Both ends of a slope mower's winch drum need a cheek that keeps the 5 mm wire rope on and takes the drum's drive or bearing stub. The drum is a tube, 80 mm outside and 72 inside, to be welded on; the full rope reaches 72 mm radius, a tie bar passes 101 mm from the axis, and from the tube's end to the winch frame there are 19 mm, of which the stub's 5 mm face and its screw heads take 9.4. The stub has a 37.8 mm pilot, 3 mm long, and four M8 screws on a 54 mm circle, and the motor can turn with 230 Nm, outdoors.

Rope that climbs over the edge would jam the winch, so the flange stands well above the full drum: 176 mm across, it leaves 16 mm, or three ropes, over the top layer. The tie bar is still 13 mm away.

Along the axis 9.6 mm are free. A thickness of 8 mm fits with 1.6 mm to spare and gives the M8 screws a thread as long as their diameter. They are tapped straight into the flange, because nuts inside a closed drum couldn't be reached. At 27 mm radius, 230 Nm puts 2.1 kN on each.

The 38 mm bore takes the pilot and centres the stub, so the screws only clamp and drive. All four threads lie inside the tube's 72 mm bore, clear of the weld.

Plain S235 plate welds well to the tube. It is laser-cut, then drilled and tapped in a jig. Bare, it would rust outdoors, so it is painted together with the tube after welding, with the bore, the threads and the outer face under the stub masked. Paint under the stub would creep and let the screws slacken.

CAD program (FreeCAD, mm):

```python
"""Drum flange."""

import math
import FreeCAD as App
import Part
from FreeCAD import Vector


def polar(r, angle):
    return r * math.cos(math.radians(angle)), r * math.sin(math.radians(angle))


def ring(across, count, first=0):
    return [polar(across / 2, first + 360 * k / count) for k in range(count)]


def drill(shape, spots, d, depth):
    """Threads are plain."""
    return shape.cut([Part.makeCylinder(d / 2, depth, Vector(x, y, 0)) for x, y in spots])


FLANGE_D = 176
FLANGE_T = 8
DRUM_PCD = 54
FLANGE_HOLES = ring(DRUM_PCD, 4, 45)
PILOT_D = 38

flange = Part.makeCylinder(FLANGE_D / 2, FLANGE_T)
flange = flange.cut(Part.makeCylinder(PILOT_D / 2, FLANGE_T))
flange = drill(flange, FLANGE_HOLES, 8, FLANGE_T)

result = flange
Part.show(result)
```
